- The visible top of a robotic mower. It closes the shell, carries the camera pod and the control tray, and frames the hatch.
- Datum: on the lawn under the front axle's middle; x forward, z up.
- Surface: shared with the hatch; highest at x −190, z 260, where its radius is about 1,000 mm lengthwise and 540 mm across. On the middle line it falls to z 247 at x −376 and, ever more steeply, to z 185 at x 134.
- Shell: a ledge 10 mm wide, 3 mm under that surface. Its outer line, where the panel ends, runs from x −376 to 134 and is up to 196 mm wide; the opening inside the ledge is 10 mm smaller all round. Screw seats at (−330, ±71, 229), (−245, ±80, 235) and (30, ±83, 207).
- Tray: hangs from below on screws at (−45, ±71) and (−195, ±68), at z 222.
- Hatch and stop button fill an opening from x −263 to −25, up to 134 mm wide.
- Pod: a tapered tub from x 20 to 125, up to 138 mm wide, its floor at z 194, with screws at (36, ±38) and (78, ±52). Its cables leave at the rear.
- A push of 100 N on the stop button, a bar across the mower at x −44, reaches the panel through the tray.
- Years of sun and rain; 30,000 a year.

This is the part that the sun hits most, so I mould it in ASA, which keeps its colour and toughness outdoors without paint.

The skin is 2.6 mm thick and lies just above the ledge. Its outer edge falls away by about 1.6 mm, so a small step to the shell doesn't show.

Ten bosses hang from the underside: six reach the shell's seats, four carry the tray. The button lies in line with the front two of those four, so a push of 100 N pulls on each with about 50 N, or on one with about 90 N if the button is pressed at its end.

The pod sits in a pocket with its own walls and floor, so the panel stays closed beneath it. A notch at the pocket's rear lets the cables out and drains rain. Four holes in the floor pass the pod's screws.

The edge behind the hatch is bevelled, 6 mm wide and 1.6 mm deep. Pocket, opening and bosses all draw vertically, and the mould parts along the curved surface.

CAD program (CadQuery, mm):

```python
"""Top panel."""

import math
import cadquery as cq

WALL, THIN = 2.8, 2.2
BOSS_D = 8.6
PILOT_D = 3.3
CROWN_X, CROWN_Z, CROWN_R, CROWN_FALL, CROWN_ACROSS_R = -190, 260, 1000, 740, 540
PANEL_T = 2.6
PANEL_EDGE = [(-376, 0), (-373, 36), (-363, 66), (-341, 82), (-291, 89), (-225, 93), (-161, 96), (-101, 98), (-50, 98),
              (0, 97), (45, 94), (76, 91), (99, 86), (115, 75), (126, 57), (132, 30), (134, 0)]
CREASE = [(-412, 0, 214), (-408, 52, 212), (-391, 100, 207), (-358, 128, 202), (-297, 144, 198), (-228, 157, 196), (-162, 168, 194), (-101, 183, 193), (-58, 189, 210),
          (0, 191, 226), (57, 191, 213), (100, 190, 174), (121, 188, 128), (149, 159, 114), (175, 113, 125), (198, 56, 125), (204, 0, 125)]
PANEL_POSTS = [(-330, 71, 229), (-245, 80, 235), (30, 83, 207)]  # x, y, height of the seat
OPENING = [(-25, 0, 300), (-28, 64, 26), (-150, 67, 600), (-258, 56, 11), (-263, 0, 280)]
HATCH_BEVEL, HATCH_BEVEL_EDGE = (6, 1.6), [(-262, 0), (-260.5, 28), (-258.5, 48), (-250, 57)]  # width and depth of the panel's bevel behind the hatch, and the edge that it runs along
CONSOLE_Z = 220
CONSOLE_SCREWS = [(-45, 71), (-195, 68)]
POD_RIM = [(125, 0, 240), (111, 69, 17), (47, 64, 3), (41, 53, 3), (20, 50, 7)]
POD_FOOT = [(109, 0, 240), (96, 66, 17), (48, 62, 3), (42, 51, 3), (22, 48, 7)]
POD_FLOOR_Z = 194
POD_RIM_Z = 237
POD_SCREWS = [(36, 38), (78, 52)]
HARNESS_Z = 214


def slope(degrees):
    return math.tan(math.radians(degrees))


def both_sides(half):
    """Points of the left side, then their mirror images in reverse: an outline runs on anticlockwise."""
    return [*half, *[(p[0], -p[1], *p[2:]) for p in half[::-1] if p[1]]]


def rect(x0, x1, y0, y1, r=0):
    return [(x0, y0, r), (x1, y0, r), (x1, y1, r), (x0, y1, r)]


def plan(corners, z=0, inset=0):
    """A wire through anticlockwise corners (x, y, radius), set in by inset."""
    points, bends = [cq.Vector(c[0], c[1], z) for c in corners], []
    for k, corner in enumerate(corners):
        a, b = (points[k] - points[k - 1]).normalized(), (points[(k + 1) % len(points)] - points[k]).normalized()
        turn, left = math.atan2(a.cross(b).z, a.dot(b)), cq.Vector(-a.y - b.y, a.x + b.x, 0).normalized()
        way, tip = math.copysign(1, turn), points[k] + left * (inset / math.cos(turn / 2))
        r = max(corner[2] - way * inset, 0.4) if corner[2] else 0
        reach = r * abs(math.tan(turn / 2))
        bends.append((tip - a * reach, tip + left * (way * r * (1 / math.cos(turn / 2) - 1)), tip + b * reach, r))
    edges = []
    for (start, middle, end, r), after in zip(bends, bends[1:] + bends[:1]):
        if r:
            edges.append(cq.Edge.makeThreePointArc(start, middle, end))
        edges.append(cq.Edge.makeLine(end, after[0]))
    return cq.Wire.assembleEdges(edges)


def taper(corners, root, tip, draft):
    """A drafted extrusion that narrows from its root to its tip."""
    return cq.Solid.makeLoft([plan(corners, root), plan(corners, tip, abs(tip - root) * slope(draft))], True)


def prism(corners, z0, z1):
    return cq.Solid.extrudeLinear(plan(corners, z0), [], cq.Vector(0, 0, z1 - z0))


def post(x, y, root, tip, d, draft):
    """A round boss or core pin along Z that measures d at its tip."""
    root_d = d + 2 * abs(tip - root) * slope(draft)
    return cq.Solid.makeCone(root_d / 2, d / 2, abs(tip - root), cq.Vector(x, y, root), cq.Vector(0, 0, math.copysign(1, tip - root)))


def hole(x, y, z0, z1, d):
    return cq.Solid.makeCylinder(d / 2, z1 - z0, cq.Vector(x, y, z0), cq.Vector(0, 0, 1))


def cored(x, y, mouth, floor, d=PILOT_D):
    """A blind hole with draft that measures d a screw's grip in from its mouth."""
    return post(x, y, mouth, floor, d - 2 * max(abs(floor - mouth) - 5, 0) * slope(0.6), 0.6)


def crown_z(x, y=0):
    t = x - CROWN_X
    return CROWN_Z - t * t / (2 * CROWN_R) * (1 + t / CROWN_FALL) - y * y / (2 * CROWN_ACROSS_R)


def crown(drop=0.0):
    """All that lies under the crown, lowered by drop."""
    def side_view(y):
        xs = [-400 + 40 * k for k in range(15)]
        points = [cq.Vector(x, y, crown_z(x, y) - drop) for x in xs]
        top = cq.Edge.makeSpline(points, parameters=xs)
        bottom = 120 - drop - y * y / 900
        corners = [points[-1], cq.Vector(xs[-1], y, bottom), cq.Vector(xs[0], y, bottom), points[0]]
        return cq.Wire.assembleEdges([top, *(cq.Edge.makeLine(a, b) for a, b in zip(corners, corners[1:]))])
    return cq.Solid.makeLoft([side_view(y) for y in (-120, 0, 120)])


def heading(line, k):
    """The direction of a line of stations at station k; it crosses the middle plane squarely."""
    if k == 0:
        return cq.Vector(0, 1, 0)
    if k == len(line) - 1:
        return cq.Vector(0, -1, 0)
    return (line[k + 1] - line[k - 1]).normalized()


def halves_of(line):
    """A line of stations as two smooth curves, left and right."""
    steps = [(math.dist(CREASE[k], CREASE[k + 1]) + 2 * math.dist(PANEL_EDGE[k], PANEL_EDGE[k + 1])) / 3 for k in range(len(CREASE) - 1)]
    marks = [sum(steps[:k]) for k in range(len(CREASE))]
    ends = [cq.Vector(0, line[1].y / steps[0], 0), cq.Vector(0, -line[-2].y / steps[-1], 0)]
    left = cq.Edge.makeSpline(line, tangents=ends, parameters=marks, scale=False)
    return left, left.mirror("XZ")


def skin_through(lines):
    """A solid with ruled faces from line to line; the first and the last line are flat and close it."""
    rings = [halves_of(line) for line in lines]
    faces = [cq.Face.makeRuledSurface(a[side], b[side]) for a, b in zip(rings, rings[1:]) for side in (0, 1)]
    caps = [cq.Face.makeFromWires(cq.Wire.assembleEdges(ring)) for ring in (rings[0], rings[-1])]
    return cq.Solid.makeSolid(cq.Shell.makeShell(faces + caps)).fix()


def panel_line(inset, drop=None, z=None):
    edge = [cq.Vector(x, y, 0) for x, y in PANEL_EDGE]
    points = [p + heading(edge, k).cross(cq.Vector(0, 0, 1)) * inset for k, p in enumerate(edge)]
    return [cq.Vector(p.x, p.y, crown_z(p.x, p.y) - drop if z is None else z) for p in points]


def pod_body(inset, floor):
    """The camera pod below its rim, and on above it."""
    rim, foot = both_sides(POD_RIM), both_sides(POD_FOOT)
    whole = cq.Solid.makeLoft([plan(foot, POD_FLOOR_Z - 4, inset), plan(rim, POD_RIM_Z + 4, inset)], True)
    return whole.intersect(cq.Solid.makeBox(200, 200, POD_RIM_Z + 4 - floor, cq.Vector(0, -100, floor)))


def pod_cable_way():
    """A notch in the floor and the hidden rear wall: the cables leave by it, and water drains."""
    return taper(rect(10, 32, -12, 12, 2), POD_FLOOR_Z - 6, HARNESS_Z + 5, 3)


def hatch_bevel():
    (width, depth), line = HATCH_BEVEL, both_sides(HATCH_BEVEL_EDGE[::-1])

    def wedge(x, y):
        return cq.Wire.makePolygon([
            cq.Vector(x + width, y, crown_z(x + width, y) - 2 * depth),
            cq.Vector(x + width, y, CROWN_Z + 2),
            cq.Vector(x - 2 * width, y, crown_z(x - 2 * width, y) + depth),
        ], close=True)

    bevel = cq.Solid.makeLoft([wedge(x, y) for x, y in line], True)
    return bevel.intersect(prism(both_sides(OPENING), 225, 270).translate(cq.Vector(-width - 1, 0, 0)))


def make_top_panel():
    rings = [panel_line(0, z=150), panel_line(0, 1.6), panel_line(6, -0.4), panel_line(6, z=CROWN_Z + 10)]
    posts = [*both_sides(PANEL_POSTS), *[(x, y, CONSOLE_Z + THIN) for x, y in both_sides(CONSOLE_SCREWS)]]
    panel = cq.Workplane(obj=crown()).intersect(skin_through(rings)).cut(crown(PANEL_T))

    under = crown(1.2)
    panel = panel.union(pod_body(-WALL, POD_FLOOR_Z - WALL).intersect(under))
    for x, y, z in posts:
        panel = panel.union(post(x, y, CROWN_Z, z, BOSS_D - 0.4, 0.6).intersect(under))

    panel = panel.cut(pod_body(-0.3, POD_FLOOR_Z)).cut(prism(both_sides(OPENING), 225, 270))
    panel = panel.cut(hatch_bevel())
    for x, y, z in posts:
        panel = panel.cut(cored(x, y, z, crown_z(x, y) - PANEL_T - 0.2))
    for x, y in both_sides(POD_SCREWS):
        panel = panel.cut(hole(x, y, POD_FLOOR_Z - 4, POD_FLOOR_Z + 1, 3.9))
    return panel.cut(pod_cable_way())


result = make_top_panel()
```
